- Task: keep chain links in the pockets of a hoist's wheel where the slack side leaves it. It should touch only a link that lifts.
- All radii are from the wheel's axis. The roller's own axis lies at 75.5 mm, parallel to it.
- The wheel's rim reaches 54 mm. Seated flat links reach 53.8 mm. Upright links, of 10 mm wire, run in the middle plane and reach 65.2 mm.
- It turns on a 10 mm pin in two bronze bushes, 13 mm outside and 10 mm long, with a 1 mm shim at each end.
- Room: 46 mm between the cast cheeks, and 22 mm from the pin's axis to the wall behind.
- Load: knocks from lifting links at 130 mm/s. The lifted load does not reach it.
- Oily chain, some dust.
- Yearly need: 3,000.

The roller has to stand just clear of a chain that sits properly and stop one that does not. At 41 mm diameter its surface lies 55 mm from the wheel's axis, 1 mm off the rim and 1.2 mm off the flat links. It therefore stands still until a link lifts.

Upright links need a groove. Its floor, 17.5 mm across, clears them by 1.5 mm, and its 14 mm width leaves 2 mm on each side of the wire.

The length of 43 mm, with both shims, leaves 1 mm of end float between the cheeks.

One 13 mm bore runs right through and is honed for the bushes. They end 11.5 mm from the middle, so they are pressed in under the thick ends and not under the groove, where the wall is only 2.25 mm.

It is turned from 20MnCr5 and case-hardened against the knocks. The case is only 0.4 mm deep, which leaves 1.45 mm of tough core in that thin wall.

CAD program (OpenSCAD, mm):

```openscad
// Guide roller.

$fn = 96;

ROLLER_D = 41;
ROLLER_WAIST = 17.5;
ROLLER_HALF = 21.5;
ROLLER_GROOVE_W = 14;
GROOVE_R = 2;
ROLLER_BORE = 13;
LEAD = 1;

// The (radius, z) outline from the bore outwards; both ends are chamfered.
module roller_profile() {
    polygon([
        [ROLLER_BORE / 2, -ROLLER_HALF],
        [ROLLER_D / 2 - LEAD, -ROLLER_HALF],
        [ROLLER_D / 2, -ROLLER_HALF + LEAD],
        [ROLLER_D / 2, ROLLER_HALF - LEAD],
        [ROLLER_D / 2 - LEAD, ROLLER_HALF],
        [ROLLER_BORE / 2, ROLLER_HALF]
    ]);
}

// A groove down to the root diameter, with rounded corners at the root.
// It runs past the rim, so its outer corners lie clear of the roller.
module groove(root, start, end, radius) {
    offset(r = radius)
        offset(delta = -radius)
            translate([root / 2, start])
                square([(ROLLER_D - root) / 2 + 2 * radius, end - start]);
}

rotate_extrude()
    difference() {
        roller_profile();
        groove(ROLLER_WAIST, -ROLLER_GROOVE_W / 2, ROLLER_GROOVE_W / 2, GROOVE_R);
    }
```
